Children fill a toy's 5 ml water tank from underneath, and this plug closes it. The filler hole is 5.6 mm across and 3.8 mm long, from the flat belly up to the inside of the tank. Measured from its axis, a fixed stud 3.6 mm across and 1.2 high stands on the belly at x 14.2, y 1.6 mm, with a 6 mm washer-head screw in it, to keep the plug from getting lost or swallowed. A low rim surrounds both, from x -12 to 18.4 and y -5.8 to 5.6, with both corners at y -5.8 cut off. The floor is 10 mm below the belly, and 3 mm above it must stay free. The plug must hold less than 30 mm of water, come out with small fingers and survive daily use. We need 100,000 a year.

Silicone seals on a rough moulded hole, stays soft and lets plug, strap and grip be one compression-moulded piece.

The stem is 6.2 mm across in a 5.6 mm hole, so it is squeezed by 0.3 mm all round. It is hollow, with a 3 mm core, which lets it give under a child's push. Past the 3.8 mm hole a bead of 6.6 mm opens inside the tank and holds the plug against knocks; being soft, it also strips out of the mould.

Outside there is a 10 mm flange, 1.4 mm thick. On it stands an upright grip for the fingers, 8 mm wide, 2 mm thick and 5 mm high. To one side a 4.4 mm wide strap ends in an eye round the stud. The stud is 0.2 mm lower than the strap is thick, so the screw's head clamps the eye.

Small fingers need that grip. A flat tab, 1.4 mm thick and reaching 8 mm from the axis, would lie on the belly with the rim, 2.2 mm high, only 4 mm from its tip, so a fingertip could neither get under it nor pinch it. The grip stands 1.4 + 5 - 2.2 = 4.2 mm proud of the rim and stays 10 - 1.4 - 5 = 3.6 mm off the floor, where 3 mm must be free. It is set across the strap, which leaves finger and thumb 12 - 1 = 11 mm to the rim on one side and 14.2 - 3 - 1 = 10.2 mm to the screw's head on the other.

The model, in build123d:

```python
"""Fill plug."""

from functools import cache
from build123d import *

RIB = 1.2
BELLY = 10
TANK_LOW = 12.6
FILLER = (0, -49.2)
FILLER_BORE = 5.6
TETHER, TETHER_W, TETHER_T, TETHER_EYE_D, TETHER_STUD_D = (14.2, -47.6), 4.4, 1.4, 7.2, 3.6
GRIP_W, GRIP_T, GRIP_H = 8, 2, 5  # stands proud of the rim on the belly, and clear of the floor


def turned(profile, at=(0, 0)):
    """A profile of (radius, z) revolved about an upright axis."""
    return Pos(*at) * Solid.revolve(Face(Wire.make_polygon([(r, 0, z) for r, z in profile])), 360, Axis.Z)


def band(a, b, d):
    """The outline of a web d wide from a to b."""
    side = (Vector(*b) - Vector(*a)).normalized().cross(Vector(0, 0, d / 2))
    return [(p[0] + way * side.X, p[1] + way * side.Y) for p, way in ((a, 1), (b, 1), (b, -1), (a, -1))]


@cache
def make_fill_plug():
    """From the face that lies against the belly."""
    neck = TANK_LOW + RIB - BELLY
    r, eye = FILLER_BORE / 2 + 0.3, (TETHER[0] - FILLER[0], TETHER[1] - FILLER[1])
    with BuildPart() as plug:
        with BuildSketch():
            Circle(5)
            Polygon(*band((0, 0), eye, TETHER_W), align=None)
            with Locations(eye):
                Circle(TETHER_EYE_D / 2)
                Circle(TETHER_STUD_D / 2 + 0.05, mode=Mode.SUBTRACT)
        extrude(amount=-TETHER_T)
        with BuildSketch():
            Rectangle(GRIP_T, GRIP_W)  # upright grip, across the strap: finger and thumb fit on either side
        extrude(amount=-TETHER_T - GRIP_H)
        add(turned([(1.5, 0), (r, 0), (r, neck), (r + 0.2, neck + 0.3), (r - 0.7, neck + 1.4), (1.6, neck + 1.4)]))  # hollow, so that it gives; its bead opens inside the tank
    return plug.part


result = make_fill_plug()
```
